- Rigid lower half of a powered knee brace; it passes a straightening pull to the back of the calf.
- Datum: lower knee pivot, x up the leg, y outward, z forward, in mm.
- Hinge arms: 3 thick, centred at y ±63. Their tangs run from x -22 to -58, z 0 to 14, each crossed by a 4 x 8 dowel at x -40, z 7.
- Front arch: legs 35 wide and 4 thick, ending at z -48, centred at x -127, inner faces at y ±59, M5 bolts at z 31 and -37. Nothing may stand proud toward the calf.
- Four strap anchors, 22 across with 19 x 2 spigots and M3 screws from inside: x -64, y ±68, z 6 (inner) and 14 (outer); x -166, y ±64, z -40 and -35, turned 18 and 15 degrees to the rear.
- Calf padding: outside radius 60 about z -9, at x -167.
- Also carries a 3 mm cable down the outer side and a 6.5 mm brass ring at (-93, 58, 22.5).
- Load: 31 N m at the knee in normal work, 40 N m at the motor's current limit. Sweat. 20 a year.

The calf must push back with 31 / 0.166 = 187 N in normal work and up to 40 / 0.166 = 241 N at the motor's current limit, through a band that curves in two directions. At 20 a year a mould for a composite isn't worth making, so I sinter it in PA12, which needs no supports under the curve.

The band is lofted through sections that follow the leg: 34 mm wide and 6 thick behind the calf, up to 13 near the arch. Each tang slides 36 mm into a pocket with a 0.2 mm glue gap all round, and a dowel crosses it. The pocket's mouth flares to clear the fillets at the tang's root.

Under each arch leg a bevelled tongue reaches in to y 55, thick enough to countersink the M5 heads flush on the calf's side. Flat pads with shallow round pockets take the strap anchors' side pull, so their screws only hold them down. Two open clips let the cable press in from outside.

The part in CadQuery (millimetres):

```python
"""Shin frame."""

import math
import cadquery as cq

HINGE_Y = 63
ARM_T = 3
FRAME_END = 22
SHIN_ARM = dict(way=-1, tang=(0, 14), tip=(1, 13), reach=(44, 52, 58), dowel=(-40, 7))
TANG_ROOT_R = 1.5  # where a tang leaves its arm's neck, inside the frame's end
DOWEL = (4, 8)
GLUE_GAP = 0.2
LEAD_IN = 0.3
M3_CLEAR = 3.4
M5_CLEAR = 5.5
SUNK_HEAD = 2.24  # ISO 10642, times the thread
SHIN_BAND = [
    ((-22, -63, 19), (-22, -63, -5), 8),
    ((-42, -63, 24), (-39, -63, -6), 10.5),
    ((-64, -62.5, 22), (-62, -62.5, -8), 10),
    ((-86, -61, 21), (-85, -61, -9), 9),
    ((-108, -62, 19), (-106, -62, -11), 12),
    ((-131, -62, 10), (-124, -62, -19), 13),
    ((-157, -62, -4), (-141, -62, -29), 11),
    ((-177, -59, -29), (-149, -59, -42), 8),
    ((-183, -43.5, -55.5), (-150, -43.5, -58.5), 6.5),
    ((-185, -16, -70), (-151, -16, -71), 6),
    ((-186, 16, -70), (-152, 16, -71), 6),
    ((-187, 43.5, -54.5), (-153, 43.5, -57.5), 6.5),
    ((-187, 59, -26), (-153, 59, -40), 8),
    ((-166, 62, 3), (-146, 62, -27), 11),
    ((-135, 62, 18), (-126, 62, -15), 13),
    ((-108, 62, 27), (-106, 62, -7), 12),
    ((-86, 63, 30), (-84, 63, -7), 9),
    ((-63, 63, 31), (-62, 63, -6), 10),
    ((-41, 63, 29), (-39, 63, -5), 10.5),
    ((-22, 63, 20), (-22, 63, -4), 8),
]
BAND_EDGE_R = 2.5
EYELET_AT = (-93, 58, 22.5)
EYELET_D = 6.5
EYELET_RIM_D = 8.6
SHIN_GUIDES = [(-97, 71, 5), (-32, 70.5, 7)]
CAP_D = 22
CAP_SPIGOT = (19, 2)  # passes the strap's pull into the frame
CAP_SCREW_SEAT = 6  # the caps are screwed on from the leg's side
ARCH_W = 35
ARCH_T = 4
ARCH_SLIP = 0.5
SHIN_ARCH_X = -127
SHIN_ARCH_Y = 63
SHIN_ARCH_TOP = 71
SHIN_ARCH_END = -48
SHIN_BOLTS_Z = (31, -37)
TONGUE_Y = 55
TONGUE = (30, 88)
SLIP = 0.3
HARNESS_D = 3
SIDES = (-1, 1)
FLIP = cq.Location((0, 0, 0), (180, 0, 0))
STATIONS = {
    "upper shin": cq.Location((-64, 0, 0), (0, -4, 0)),
    "lower shin": cq.Location((-166, 0, -40), (0, -18, 0)),
}
CAPS = {
    "upper shin": [(-68, 6.5, 180), (68.5, 14, 0)],
    "lower shin": [(-64, 0, 198), (64, 5, -15)],
}


def across(x, y, z):
    """A place on a face of the leg's side, with its z pointing outward."""
    return cq.Location((x, y, z), (-math.copysign(90, y), 0, 0))


EYELET_SEAT = across(*EYELET_AT) * FLIP


def cylinder(place, d, depth, above=0.0):
    """A cylinder from a depth below a place to a height above it."""
    return cq.Workplane(cq.Plane(place)).workplane(offset=-depth).circle(d / 2).extrude(depth + above)


def hole(body, places, d, depth, above=0.0):
    for place in places:
        body = body.cut(cylinder(place, d, depth, above))
    return body


def cone_hole(body, places, r_bottom, r_top, depth):
    cone = cq.Solid.makeCone(r_bottom, r_top, depth, cq.Vector(0, 0, -depth), cq.Vector(0, 0, 1))
    for place in places:
        body = body.cut(cq.Workplane(obj=cone.moved(place)))
    return body


def seat_hole(body, places, d, depth):
    """A hole with a lead-in, for a cap's spigot."""
    body = hole(body, places, d, depth)
    return cone_hole(body, places, d / 2 - LEAD_IN, d / 2 + LEAD_IN, 2 * LEAD_IN)


def countersink(body, places, thread):
    r = SUNK_HEAD * thread / 2
    return cone_hole(body, places, thread / 2, r, r - thread / 2)


def block(x, y, z):
    centre = (sum(x) / 2, sum(y) / 2, sum(z) / 2)
    return cq.Workplane("XY", origin=centre).box(abs(x[1] - x[0]), abs(y[1] - y[0]), abs(z[1] - z[0]))


def outline(workplane, corners):
    """A closed wire through (u, v) or (u, v, radius) corners."""
    ring = [(*c, 0)[:3] for c in corners]
    arcs = []
    for before, (u, v, r), after in zip([ring[-1], *ring], ring, [*ring[1:], ring[0]]):
        at = cq.Vector(u, v, 0)
        into = (at - cq.Vector(before[0], before[1], 0)).normalized()
        out = (cq.Vector(after[0], after[1], 0) - at).normalized()
        turn = math.atan2(into.cross(out).z, into.dot(out))
        setback = r * abs(math.tan(turn / 2))
        start, end = at - into * setback, at + out * setback
        centre = start + cq.Vector(-into.y, into.x, 0) * math.copysign(r, turn)
        arcs.append((start, centre, end, r))

    path = workplane.moveTo(arcs[0][0].x, arcs[0][0].y)
    for i, (start, centre, end, r) in enumerate(arcs):
        if i:
            path = path.lineTo(start.x, start.y)
        if r:
            middle = centre + ((start + end) * 0.5 - centre).normalized() * r
            path = path.threePointArc((middle.x, middle.y), (end.x, end.y))
    return path.close()


def band_sections(rows, edge_r=BAND_EDGE_R):
    """Rounded sections through a frame's rows and halfway between them."""
    def between(a, b, c, d):
        return (b + c) * (9 / 16) - (a + d) * (1 / 16)

    rows = [(cq.Vector(*f), cq.Vector(*r), t) for f, r, t in rows]
    rows = [tuple(a * 2 - b for a, b in zip(*rows[:2])), *rows, tuple(a * 2 - b for a, b in zip(rows[-1], rows[-2]))]
    fine = [rows[1]]
    for four in zip(rows, rows[1:], rows[2:], rows[3:]):
        fine += [tuple(between(*values) for values in zip(*four)), four[2]]
    middles = [(f + r) * 0.5 for f, r, _ in fine]
    sections = []
    for i, (front, rear, t) in enumerate(fine):
        wide = (front - rear).normalized()
        way = middles[min(i + 1, len(fine) - 1)] - middles[max(i - 1, 0)]
        if i in (0, len(fine) - 1):
            way = cq.Vector(way.x, 0, way.z)
        u, v = (front - rear).Length / 2, t / 2
        plane = cq.Plane(middles[i], wide, way - wide * way.dot(wide))
        corners = [(a * u, b * v, edge_r) for a, b in ((1, 1), (-1, 1), (-1, -1), (1, -1))]
        sections.append(outline(cq.Workplane(plane), corners).val())
    return sections


def cap_seat(station, end):
    """The seat of a cap (strap anchor) within its station, a cross-section of the leg; end 0 is the one at -y."""
    y, z, way = CAPS[station][end]
    return cq.Location((0, y, z), (way - 90, 0, 0))


def cap_screw(seat):
    return seat * cq.Location((0, 0, -CAP_SCREW_SEAT)) * FLIP


def seat_caps(body, seats):
    """Pads, spigot pockets and screw holes for the caps."""
    for seat in seats:
        body = body.union(cylinder(seat, CAP_D, 5))
    body = hole(body, seats, CAP_D + 16, 0, above=8)
    body = seat_hole(body, seats, CAP_SPIGOT[0] + SLIP, CAP_SPIGOT[1] + 0.2)
    body = hole(body, seats, M3_CLEAR, 10)
    return hole(body, [cap_screw(seat) for seat in seats], 6.5, 0, above=14)


def tang_edges(way, tang, tip, reach, gap=0, **_):
    """Corners along the rear and the front edge of a tang, from the frame's end to the tip."""
    return [
        [(way * (FRAME_END - gap), wide + s * gap, TANG_ROOT_R), (way * reach[0], wide + s * gap), (way * reach[1], narrow + s * gap), (way * (reach[2] + 2 * gap), narrow + s * gap, 2)]
        for wide, narrow, s in zip(tang, tip, SIDES)
    ]


def dowel_seats(arm):
    """The end of each tang's dowel that goes in last: both dowels go in from the +y side."""
    x, z = arm["dowel"]
    return [cq.Location((x, s * HINGE_Y + DOWEL[1] / 2, z), (-90, 0, 0)) for s in SIDES]


def cut_sockets(body, arm):
    """Pockets for the tangs of both hinge arms, with mouths flared for their root fillets, and holes for their dowels."""
    rear, front = [[(x, z + s * r), (x + arm["way"] * r, z), *rest] for ((x, z, r), *rest), s in zip(tang_edges(**arm, gap=GLUE_GAP), SIDES)]
    for s in SIDES:
        side = cq.Workplane("XZ", origin=(0, s * HINGE_Y, 0))
        body = body.cut(outline(side, [*rear, *front[::-1]]).extrude(ARM_T / 2 + GLUE_GAP, both=True))
    return hole(body, dowel_seats(arm), DOWEL[0] + GLUE_GAP, DOWEL[1], above=3)


def add_harness_guides(body, points):
    for x, y, z in points:
        corners = [(y - 7, z - 5), (y + 3.5, z - 4, 3), (y + 3.5, z + 4, 3), (y - 7, z + 5)]
        body = body.union(outline(cq.Workplane("YZ", origin=(x, 0, 0)), corners).extrude(2.5, both=True))
        body = hole(body, [cq.Location((x + 8, y, z), (0, 90, 0))], HARNESS_D + 1, 16)
        body = body.cut(block((x - 3, x + 3), (y, y + 4), [z + s * HARNESS_D * 0.4 for s in SIDES]))
    return body


def shin_bolts(y):
    return [across(SHIN_ARCH_X, y, z) for z in SHIN_BOLTS_Z]


arch_seat = SHIN_ARCH_Y - ARCH_T
frame = cq.Workplane(obj=cq.Solid.makeLoft(band_sections(SHIN_BAND)))
for s in SIDES:
    # bevelled tongue under the arch's leg
    tongue = (
        cq.Workplane(cq.Plane(across(SHIN_ARCH_X, s * arch_seat, sum(SHIN_BOLTS_Z) / 2) * FLIP))
        .placeSketch(cq.Sketch().rect(*TONGUE).vertices().fillet(8))
        .extrude(arch_seat - TONGUE_Y, taper=25)
    )
    frame = frame.union(tongue)
    frame = frame.cut(
        block(
            [SHIN_ARCH_X + w * (ARCH_W + ARCH_SLIP) / 2 for w in SIDES],
            (s * arch_seat, s * (SHIN_ARCH_Y + ARCH_SLIP)),
            (SHIN_ARCH_END, SHIN_ARCH_TOP),
        )
    )
    frame = hole(frame, shin_bolts(s * SHIN_ARCH_Y), M5_CLEAR, 10)
    frame = countersink(frame, [seat * FLIP for seat in shin_bolts(s * TONGUE_Y)], 5)  # the bolts' heads lie flush on the calf's side
frame = seat_caps(frame, [STATIONS[name] * cap_seat(name, end) for name in CAPS for end in (0, 1)])
frame = hole(frame, [EYELET_SEAT], EYELET_RIM_D + 0.6, 0, above=3)
frame = hole(frame, [EYELET_SEAT], EYELET_D + SLIP, 14)
frame = add_harness_guides(frame, SHIN_GUIDES)
frame = cut_sockets(frame, SHIN_ARM)

result = frame
```
